Each of four vacuum lifters on a glazing machine can be set to suit the pane by sliding it along a 35 mm square upright, and this part is what slides. An 8 mm lock pin with a 45 mm grip crosses it through the upright, at the datum, and two 4 mm bracket plates that hold the lifter surround it, with their near faces 48 mm above and below. The glass lies 156 mm in front of the upright's axis and pulls down with up to 1.25 kN, should a neighbouring lifter fail; the upright is galvanised and gets dusty, and 600 are required a year.

A square upright already stops the lifter from turning, so a square tube over it needs no key. Standard 40 × 2 mm section has a 36 mm opening: 0.5 mm a side, which still slides with zinc and grit on both. The tube must be ordered with its inner weld bead removed, as a bead left in can take up all of that play and jam the sleeve.

That play lets the lifter droop, and length limits it: 1 mm over 116 mm is 0.5°, or 1.3 mm at the glass. The length also carries the tube 6 mm past each bracket plate, enough for a weld all round.

The pin bears on two 2 mm walls: 1,250 / (2 × 2 × 8) = 39 MPa, small for S355. The 8.2 mm hole is at mid-length, so the sleeve works either way up. Outside it measures 40 mm, leaving 5 mm of the pin's grip for the locking balls.

Sawing and one drilled hole make the whole part, with nothing to machine.

CAD program (CadQuery, mm):

```python
"""Lifter sleeve. It stands on z = 0, so the datum, on the lock pin's axis, is at z = 58."""

import cadquery as cq

PIN_HOLE = {8: 8.2, 10: 10.2}  # for lock pins and index plungers
THIN_WALL = 2
LIFTER_SLEEVE = 40
LIFTER_SLEEVE_L = 116


def square(size, wall, length):
    """The outside of a cold-formed hollow section."""
    return cq.Workplane("XY").rect(size, size).extrude(length).edges("|Z").fillet(1.5 * wall)


size = LIFTER_SLEEVE
wall = THIN_WALL
length = LIFTER_SLEEVE_L

bore = (
    cq.Workplane("XY")
    .rect(size - 2 * wall, size - 2 * wall)
    .extrude(length)
    .edges("|Z")
    .fillet(0.5 * wall)
)
pin_hole = (
    cq.Workplane("XZ", origin=(0, 0, LIFTER_SLEEVE_L / 2))
    .circle(PIN_HOLE[8] / 2)
    .extrude(size, both=True)
)
tube = square(size, wall, length).cut(bore).cut(pin_hole)

result = tube
```
